Screws enter a closed mast tube from outside, and nobody can hold nuts inside it. This part holds a pair of threaded steel bars in place until the screws have caught.

- Tube, inside: 19 × 24 mm.
- Bars: 9 × 40 × 3.42 mm, on opposite walls and touching them. Their M4 holes are at 0, 10, 20 and 30 mm; the bars run from −5 to 35 mm.
- At three places on the mast the bars lie on the narrow walls, which are 24 mm apart; at a fourth they lie on the wide walls. One design must serve all.
- Screw tips may come 1.1 mm through a bar on the narrow walls; on the wide walls they end level with it.
- A cable's plug, 10 mm across, must pass along the middle.
- At −5 mm a clip's M3 screw may just break through a wall.
- It carries no load once the screws are tight. 40 a year.

It only positions things, but it needs pockets on four sides and a hole down the middle. Printed in PA12 powder, that costs no more than a plain block, and 40 a year would never pay for a mould.

The body is 18.4 × 23.4 mm, 0.3 mm clear of each wall, so only the bars touch the tube and are meant to make a push fit. All four faces have a bar pocket, so the same piece serves either pair of walls. It is 45 mm long, with 2.5 mm beyond each end of the bars. The pockets are 9.4 × 40.4 mm. Powder printing can leave them 0.3 mm small: at the bar's own 9 × 40 mm a bar then wouldn't go in, and this way it still has 0.1 mm of play. The push fit isn't sure: over the bars the carrier measures 24 mm, or 19 mm on the wide walls, just as the tube does inside. Printed 0.3 mm over, it won't go in; 0.3 mm under, it slides. So each one must be tried in its tube with its bars: if it is tight, scrape the pockets' floors; if it is loose, put tape on them.

The way for the plug is 12 mm. That leaves a film of 0.08 mm between it and the pockets on the closer pair of walls, which would not print. So I open a 6.4 mm window behind each bar. It removes the film, gives the screw tips room, and leaves a ledge on both sides for the bar to rest on. A 0.7 mm deep notch at one end of each face clears the clip's screw, and chamfered ends help it into the tube.

CAD program (build123d, mm):

```python
"""Nut carrier."""

import math
from functools import cache
from build123d import *

LEAD = 0.5


def polar(centre, r, angle):
    return centre[0] + r * math.cos(math.radians(angle)), centre[1] + r * math.sin(math.radians(angle))


MAST_W = 25
MAST_D = 30
MAST_WALL = 3
BAR_SIZE = (-4.5, 4.5, -5, 35)
BAR_T = 3.42
BAR_PLAY = 0.2  # round a bar in its pocket, which powder printing can leave 0.3 small
CARRIER_END = 2.5
CARRIER_WAY_D, CARRIER_WINDOW, CARRIER_PLAY = 12, 6.4, 0.3  # of a nut carrier: the way for the cable's plug of 10, the window behind each bar, and its room to each wall of the tube


def tangents(circles, grow=0):
    """The straight runs of a line that goes anticlockwise round circles (x, y, r); a negative r lies outside it."""
    runs = []
    for (x0, y0, r0), (x1, y1, r1) in zip(circles, [*circles[1:], circles[0]]):
        out = math.degrees(math.atan2(y1 - y0, x1 - x0) - math.acos((r0 - r1) / math.hypot(x1 - x0, y1 - y0)))
        runs.append((polar((x0, y0), r0 + grow, out), polar((x1, y1), r1 + grow, out), out))
    return runs


def wrap(circles, grow=0):
    """The face inside that line, grown all round."""
    runs = tangents(circles, grow)
    with BuildSketch() as sketch:
        with BuildLine():
            for (x, y, r), (_, a, come), (b, c, go) in zip(circles, [runs[-1], *runs], runs):
                if math.dist(a, b) > 1e-4:
                    turn = (go - come) % 360 if r > 0 else -((come - go) % 360)
                    ThreePointArc(a, polar((x, y), r + grow, come + turn / 2), b)
                if math.dist(b, c) > 1e-4:
                    Line(b, c)
        make_face()
    return sketch.sketch


def corners(*points):
    """The circles that round the corners (x, y, r) of an anticlockwise polygon."""
    circles = []
    for before, (x, y, r), after in zip([points[-1], *points], points, [*points[1:], points[0]]):
        a, b = (Vector(p[0] - x, p[1] - y).normalized() for p in (before, after))
        centre = Vector(x, y) + (a + b).normalized() * (r / math.sin(math.acos(a.dot(b)) / 2))
        circles.append((centre.X, centre.Y, r if b.cross(a).Z > 0 else -r))
    return circles


def box_corners(x0, x1, y0, y1, r):
    return corners((x0, y0, r), (x1, y0, r), (x1, y1, r), (x0, y1, r))


def rect(x0, x1, y0, y1, r=0):
    return wrap(box_corners(x0, x1, y0, y1, r))


def centred(size, r=0, at=(0, 0)):
    return rect(at[0] - size[0] / 2, at[0] + size[0] / 2, at[1] - size[1] / 2, at[1] + size[1] / 2, r)


def discs(d, points=((0, 0),)):
    with BuildSketch() as sketch:
        with Locations(*points):
            Circle(d / 2)
    return sketch.sketch


def less(face, *holes):
    with BuildSketch() as sketch:
        add(face)
        for hole in holes:
            add(hole, mode=Mode.SUBTRACT)
    return sketch.sketch


def pad(sketch, z0, z1, on=Plane.XY, mode=Mode.ADD):
    extrude(on.offset(z0) * sketch, amount=z1 - z0, dir=on.z_dir, mode=mode)


def pocket(sketch, z0, z1, on=Plane.XY):
    pad(sketch, z0, z1, on, Mode.SUBTRACT)


@cache
def make_nut_carrier():
    """It holds a pair of nut bars behind their holes until the screws are in; the bars stand proud of it, and make a push fit in the tube"""
    bore, (_, half, z0, z1) = (MAST_W - 2 * MAST_WALL, MAST_D - 2 * MAST_WALL), BAR_SIZE
    with BuildPart() as part:
        pad(less(centred([size - 2 * CARRIER_PLAY for size in bore], 1), discs(CARRIER_WAY_D)), z0 - CARRIER_END, z1 + CARRIER_END)
        chamfer([edge for face in part.faces().filter_by(Plane.XY) for edge in face.outer_wire().edges()], LEAD)
        for turn in range(4):
            face, depth = Plane.YZ.rotated((0, 0, 90 * turn)), bore[turn % 2] / 2
            pocket(rect(-half - BAR_PLAY, half + BAR_PLAY, z0 - BAR_PLAY, z1 + BAR_PLAY, 2), depth - BAR_T, depth, face)
            pocket(rect(-CARRIER_WINDOW / 2, CARRIER_WINDOW / 2, z0 - BAR_PLAY, z1 + BAR_PLAY), 0, depth, face)  # for the screws' tips; as long as the pocket, so that no film is left
            pocket(rect(-2.5, 2.5, z0 - CARRIER_END, z0 + 1), depth - 1, depth, face)  # and for that of the cable clip's screw
    return part.part


result = make_nut_carrier()
```
